- Head of a hydraulic cylinder that relieves a robot's shoulder. It joins the rod-side oil to three gas accumulators.
- Datum: the cylinder's axis.
- Behind: a steel barrel, 100 mm outside, 80 mm in bore, honed. Its end is bevelled at 45° for the weld, down to 83 mm outside.
- In front: a gland with an 82 mm spigot, 16 mm long, held by eight M10 screws on a 102 mm circle, at ±18° and ±54° from the horizontal on both sides. A bellows clip 132 mm across sits round the gland, 18 mm ahead of the manifold.
- Accumulators: 138 mm across, 200 mm long, M20 × 1.5.
- Also ports for a relief valve and a filling valve (M14 × 1.5), a gauge (M18 × 1.5) and two bleed plugs (M10 × 1).
- Room: the robot's column passes 78 mm to one side of the axis.
- Pressure: 343 bar, pulsing with each arm movement.
- 400 a year.

The column leaves no room for 138 mm accumulators on its side, and on the other they would stand out from the robot, so they go above and below the cylinder. This makes the manifold a tall plate, 333 × 126 × 50 mm, milled from S355 because it is welded to the barrel.

Two accumulators point back along the barrel, 122 mm above and 124 mm below the axis, which leaves 3 and 5 mm of gap. The third points forward, 154 mm below, clear of the bellows clip.

One straight drilling from each end, 12.5 and 16.5 mm, links all ports to the bore. They enter behind the gland's spigot and between its screw groups. Beside the 82 mm seat 22 mm of wall remains: 34.3 × 82 / (2 × 22) = 64 MPa on average.

The barrel stands in a seat 1 mm deep. The 80 mm bore runs 14 mm into the plate, so that the hone can dress the weld's root. The gland's seat is bored after welding, in line with the barrel.

The model, in CadQuery:

```python
"""Manifold. The cylinder's axis is Z, with the barrel behind z = 0; +Y is up, and the column passes on +X."""

import math
import cadquery as cq

LEAD = 1  # lead-in chamfer
OIL_PORT, OIL_PORT_SEAT = (10, 1, 8), 16  # thread, pitch and length of the bleed plugs; their spot face
DRILL_POINT = 1 / math.tan(math.radians(70))
WAYS = {"+X": (1, 0, 0), "-X": (-1, 0, 0), "+Y": (0, 1, 0), "-Y": (0, -1, 0), "+Z": (0, 0, 1), "-Z": (0, 0, -1)}


def facing(way, x=0, y=0, z=0):
    """The plane through a point that looks along an axis."""
    return cq.Plane((x, y, z), (0, 1, 0) if "X" in way else (1, 0, 0), WAYS[way])


def polar(radius, angle):
    return radius * math.cos(math.radians(angle)), radius * math.sin(math.radians(angle))


def groups(radius, middles, count, step):
    return [polar(radius, middle + step * (k - (count - 1) / 2)) for middle in middles for k in range(count)]


BORE_D = 80
BARREL_SOCKET_D, BARREL_SOCKET_DEPTH, HONED_ON = BORE_D + 5.2, 1, 14
BORE_LEAD = (0.8, 60)
MANIFOLD_H = 50
MANIFOLD_TOP = 147
MANIFOLD_FOOT = -186
MANIFOLD_SIDE = [(25, MANIFOLD_TOP, 12), (25, 90, 10), (17, 82, 10), (17, 62, 10), (63, 40, 38), (63, -40, 38), (17, -62, 10), (17, -86, 10), (25, -94, 10), (25, MANIFOLD_FOOT, 12)]
ACCUMULATOR_PORTS = [facing("-Z", 0, 122), facing("-Z", 0, -124), facing("+Z", 0, -154, MANIFOLD_H)]
OIL_WAYS = (MANIFOLD_TOP - 28, -MANIFOLD_FOOT - 28, 24)  # how deep the three valve ports are drilled
VALVE_PORTS = [(facing(way, x, y, MANIFOLD_H / 2), size) for way, x, y, size in (("+Y", 0, MANIFOLD_TOP, 14), ("-Y", 0, MANIFOLD_FOOT, 18), ("-X", -25, -139, 14))]
BLEED_PORTS = [facing("-X", -16.5, y, MANIFOLD_H / 2) for y in (72, -74)]  # the oil ways are bled at plugs in the manifold's side
GLAND_D = BORE_D + 2  # the piston's seal passes the oil ways clear on its way in
GLAND_BOLTS = groups(51, (0, 180), 4, 36)


def spun(outline):
    """An outline of (radius, height), revolved about Z."""
    return cq.Workplane("XZ").polyline(outline).close().revolve(360, (0, 0), (0, 1))


def tapped(face, size, pitch, length, depth=None, spots=((0, 0),)):
    """Threaded holes below a face, core-drilled to `depth` or just past the thread."""
    r, core = size / 2, (size - pitch) / 2
    thread = length + 2 * pitch
    depth = depth or thread + 2 * pitch
    hole = spun([(0, 2), (r, 2), (r, -thread), (core, -thread), (core, -depth), (0, -depth - core * DRILL_POINT)]).val()
    return cq.Workplane(face).pushPoints(list(spots)).eachpoint(lambda place: hole.moved(place), True)


# the block
outline = [(-x, y) for x, y, _ in MANIFOLD_SIDE] + [(x, y) for x, y, _ in reversed(MANIFOLD_SIDE)]
manifold = cq.Workplane("XY").polyline(outline).close().extrude(MANIFOLD_H)
for radius in (10, 12, 38):
    corners = [(x, y) for x, y, r in MANIFOLD_SIDE if r == radius]
    manifold = (
        manifold.edges("|Z")
        .filter(lambda e: any(math.hypot(abs(e.Center().x) - x, e.Center().y - y) < 0.01 for x, y in corners))
        .fillet(radius)
    )

# barrel socket, bore and gland seat
bore_r, gland_r, socket_r = BORE_D / 2, GLAND_D / 2, BARREL_SOCKET_D / 2
lead_width, lead_angle = BORE_LEAD
manifold = manifold.cut(spun([
    (0, -1),
    (socket_r, -1),
    (socket_r, BARREL_SOCKET_DEPTH),
    (bore_r, BARREL_SOCKET_DEPTH),
    (bore_r, HONED_ON - lead_width * math.tan(math.radians(lead_angle))),
    (bore_r + lead_width, HONED_ON),
    (gland_r, HONED_ON),
    (gland_r, MANIFOLD_H - LEAD),
    (gland_r + LEAD, MANIFOLD_H),
    (gland_r + LEAD, MANIFOLD_H + 0.5),
    (0, MANIFOLD_H + 0.5),
]))

# gland bolts
manifold = manifold.cut(tapped(facing("+Z", z=MANIFOLD_H), 10, 1.5, 35 - 21, spots=GLAND_BOLTS))

# valve ports with their oil ways, and accumulator ports
for (face, size), depth in zip(VALVE_PORTS, OIL_WAYS):
    manifold = manifold.cut(tapped(face, size, 1.5, 10, depth))
for face in ACCUMULATOR_PORTS:
    manifold = manifold.cut(tapped(face, 20, 1.5, 16))

# bleed plugs
for face in BLEED_PORTS:
    manifold = manifold.cut(cq.Workplane(face).circle(OIL_PORT_SEAT / 2).extrude(5))
    manifold = manifold.cut(tapped(face, *OIL_PORT))

result = manifold
```
